The gearbox of our sausage stuffer needs a rear panel that keeps fingers out and washing water off the gears. Quantity: 3,000 a year.

Take the datum on top of the gearbox's flat bottom cover, midway between the two uprights, with Y to the rear. The uprights' inner faces are 166 mm apart and their rear edges are at Y 55. Each has 5.8 mm holes at Y 44, heights 15 and 117. The bottom cover has 5.8 mm holes at X ±64, Y 43, and its edge is at Y 54. The front-and-top cover folds down over the rear with a lip whose outer face is at Y 54.5 and whose edge is at height 126; our panel should continue it flush.

Inside, a gear reaches Y 51.6. All screws go in from outside, and nobody can hold a nut within. There is no load beyond knocks and wiping.

With only knocks to carry, 1 mm of 304 stainless is enough, laser cut, bent and brushed. The panel's outer face lies at Y 54.5, flush with the lip above, and its inner face clears the gear by 1.9 mm. It ends at a height of 125.6 mm, which leaves a 0.4 mm gap under the lip.

Three lips of 19 mm stiffen it, one at the bottom and one at each side. They lie flat against the bottom cover and the uprights, where the screws come through. A 1 mm sheet holds hardly more than one M5 thread, so the lips have 6.4 mm holes for clinch nuts: two in each side and two in the bottom. The side lips start 3 mm above the bottom, so the folds don't run into each other at the corners.

The part in CadQuery (millimetres):

```python
"""Back cover, drawn half a turn about Z from its place: the panel, at the rear in use, is at -Y here."""

import cadquery as cq

SPAN = 166
RELIEF = 1
SIDE = SPAN / 2
COVER_Z = 513
COVER_H = 132
COVER_D = 109
COVER_T = 1
COVER_LIP = 19
CLINCH_HOLE = 6.4
COVER_SCREW_Y, COVER_SCREW_Z, LID_SCREW_X, LID_SCREW_Y = 44, (528, 630), 64, 43
COVER_RETURN = 6
BACK_H = COVER_H - COVER_RETURN - 0.4
SIDES = (-1, 1)


def cover(height):
    """A panel at -Y with lips at its bottom and sides."""
    t, y, lip, inset = COVER_T, -COVER_D / 2, COVER_LIP - COVER_D / 2, 2 * COVER_T + RELIEF
    panel = (
        cq.Workplane("YZ", origin=(inset - SIDE, 0, 0))
        .polyline([(lip, 0), (y, 0), (y, height), (y + t, height), (y + t, t), (lip, t)])
        .close()
        .extrude(SPAN - 2 * inset)
    )
    panel = panel.edges("|X").edges(">>Y[1]").edges("<Z").fillet(t)
    panel = panel.edges("|X").edges("<Y").edges("<Z").fillet(2 * t)

    sides = (
        cq.Workplane("XY", origin=(0, 0, inset))
        .polyline([
            (-SIDE, lip), (-SIDE, y), (SIDE, y), (SIDE, lip),
            (SIDE - t, lip), (SIDE - t, y + t), (t - SIDE, y + t), (t - SIDE, lip),
        ])
        .close()
        .extrude(min(height, COVER_H - inset) - inset)
    )
    sides = sides.edges("|Z").edges(">>Y[1]").fillet(t)
    sides = sides.edges("|Z").edges("<Y").fillet(2 * t)

    lid_holes = (
        cq.Workplane("XY")
        .pushPoints([(s * LID_SCREW_X, -LID_SCREW_Y) for s in SIDES])
        .circle(CLINCH_HOLE / 2)
        .extrude(t)
    )
    side_holes = (
        cq.Workplane("YZ", origin=(-SIDE, 0, 0))
        .pushPoints([(-COVER_SCREW_Y, z - COVER_Z) for z in COVER_SCREW_Z])
        .circle(CLINCH_HOLE / 2)
        .extrude(SPAN)
    )
    return panel.union(sides).cut(lid_holes).cut(side_holes)


result = cover(BACK_H)
```
